- Job: turns with a robot's turret and strikes a fixed stop, ending the swing. One is needed for each direction, 600 a year in all; one design should serve both.
- Datum: the swing axis and the flat underside of the turret's flange. The flange is iron, 35 mm thick, 508 mm in diameter, and may be drilled and threaded.
- The fixed stop spans radii 217 to 246 mm, from 2 to 56 mm below the flange.
- A polyurethane pad, 28 mm wide and 54 mm high, is between the two at each end of travel. For one direction it is glued to this part, for the other to the stop.
- Blow: 70 kN along the circle, about 29 mm below the flange.
- A fixed case of 216 mm radius lies inside.
- Room: 60 mm below the flange, 24° of arc.
- Paint mist, solvent.

Either end may be struck or carry the pad, so the block is symmetrical: a 20° sector with flat radial ends. Radii of 218 and 247 mm clear the case by 2 mm and cover the pad's 28 mm width to within 0.5 mm. A height of 56 mm brings its lower end level with the stop's.

Three M12 screws go up into the flange. If friction is ignored, they shear at 70,000/(3·84) = 278 MPa, which even class 8.8 bears. The blow also tips the block, with 70 kN · 29 mm = 2.0 kNm. Three screws at 40 kN, with 40 mm to the far edge, resist 4.8 kNm, so the block can't tip over.

The heads sit in 20 mm counterbores, 24 mm deep. That leaves a 32 mm grip, suits 50 mm screws and keeps the heads out of the way below.

The block is milled from mild steel bar and zinc-plated; a casting would still need its ends and seat machined.

The model, in CadQuery:

```python
"""Swing limiter. Hangs under the turret's flange and meets the swing stop.

It is drawn upside down: Z is the swing axis and points down, from z = 0 at the flange's underside."""

import math
import cadquery as cq

CLEAR = {3: 3.4, 4: 4.5, 5: 5.5, 6: 6.6, 8: 9, 10: 11, 12: 13.5, 16: 17.5}
SEAT = {3: 6, 4: 8, 5: 10, 6: 11, 8: 15, 10: 18, 12: 20, 16: 26}


def sin(degrees):
    return math.sin(math.radians(degrees))


def cos(degrees):
    return math.cos(math.radians(degrees))


def polar(r, angle):
    return r * cos(angle), r * sin(angle)


def sector(r0, r1, a0, a1):
    middle = (a0 + a1) / 2
    return (
        cq.Workplane("XY")
        .moveTo(*polar(r1, a0))
        .threePointArc(polar(r1, middle), polar(r1, a1))
        .lineTo(*polar(r0, a1))
        .threePointArc(polar(r0, middle), polar(r0, a0))
        .close()
    )


case_r = 216
STOP_PAD_HEIGHT = 54
STOP_PAD_DEPTH = 28
STOP_GRIP = 32

# inner radius; angles of the ends and of the screws
r = case_r + 2
half = 10
screws = (-6.5, 0, 6.5)
height = STOP_PAD_HEIGHT + 2  # its lower end is level with the swing stop's
depth = STOP_PAD_DEPTH + 1

stop_screws = [polar(r + depth / 2, angle) for angle in screws]

result = (
    sector(r, r + depth, -half, half)
    .extrude(height)
    .faces(">Z")
    .workplane(origin=(0, 0, 0))
    .pushPoints(stop_screws)
    .cboreHole(CLEAR[12], SEAT[12], height - STOP_GRIP)
)
```
